A pair of uprights carries the mast and touch screen of an indoor robot. Design one; the two are alike and stand 64 mm to each side of the middle. Datum: the robot's vertical axis and the floor, x rearward.

- Foot: a steel plate, its top at z 311, from x -190 to -105.
- Cross plates join the pair at z 540 and 790.
- Head: a plate 136 mm long, leaning back 36°, is joined along the upper end.
- Room: between a liner at radius 222 and a cover at radius 247 about the axis. Above z 898 both lean back 36°, curving about the line x -130, z 898.

The worst push is 120 N on the screen at z 1,250, fore or aft, shared by the pair. Yearly need: 200.

The space between liner and cover is 25 mm deep, so a 20 mm round tube fits with 2 to 3 mm to spare on each side. It needs two bends and no joints, so I bend it from mild steel tube that welds readily to the plates.

With a 2 mm wall the section modulus is 464 mm³. Each tube takes 60 N at 929 mm above its foot: 55.7 N m, or 120 MPa at the heel. S235 yields at 235 MPa.

The lower end lies flat on the foot plate for 76 mm, which gives a long weld where the moment is greatest. The heel then turns up at a 40 mm radius, twice the diameter. At z 898 the tube bends back 36° at a radius of 96 mm, concentric with the cover. A straight 140 mm end takes the whole length of the head plate.

The model, in build123d:

```python
"""Spine tube, drawn at y 0 with the robot's own x and z; each of the pair is then set 64 mm to its side."""

from build123d import *

BASE_R = 250
PLATE_Z = 97
PLATE_T = 5
SHELF_T = 4
DECK_T = PLATE_T
LOW_POST_L = 82
POST_L = 112
PLATE_TOP = PLATE_Z + PLATE_T
SHELF_Z = PLATE_TOP + LOW_POST_L
SHELF_TOP = SHELF_Z + SHELF_T
DECK_Z = SHELF_TOP + POST_L
DECK_TOP = DECK_Z + DECK_T
KNEE_Z = 898
KNEE_R = 120
LEAN = 36
KNEE_X = KNEE_R - BASE_R
LEANING = Pos(KNEE_X, 0, KNEE_Z) * Rot(0, LEAN, 0) * Pos(-KNEE_X, 0, 0)  # the spine's own frame above the knee
TUBE_D = 20
TUBE_WALL = 2
TUBE_X = -226
TUBE_START = -110
HEEL_R = 40
TUBE_LEAN = 140
FOOT_T = 6
TUBE_Z = DECK_TOP + FOOT_T + TUBE_D / 2
CUT = Mode.SUBTRACT


def spot(frame, x=0, y=0, z=0):
    """Where a point of a frame lies in the product."""
    return tuple((frame * Pos(x, y, z)).position)


heel = [(TUBE_X + HEEL_R, 0, TUBE_Z), (TUBE_X, 0, TUBE_Z + HEEL_R)]
with BuildPart() as p:
    with BuildLine() as path:
        Line((TUBE_START, 0, TUBE_Z), heel[0])
        TangentArc(*heel, tangent=(-1, 0, 0))
        Line(heel[1], (TUBE_X, 0, KNEE_Z))
        TangentArc((TUBE_X, 0, KNEE_Z), spot(LEANING, TUBE_X), tangent=(0, 0, 1))
        Line(spot(LEANING, TUBE_X), spot(LEANING, TUBE_X, 0, TUBE_LEAN))
    with BuildSketch(Plane((TUBE_START, 0, TUBE_Z), z_dir=(-1, 0, 0))):
        Circle(TUBE_D / 2)
        Circle(TUBE_D / 2 - TUBE_WALL, mode=CUT)
    sweep(path=path.wire())

result = p.part
```
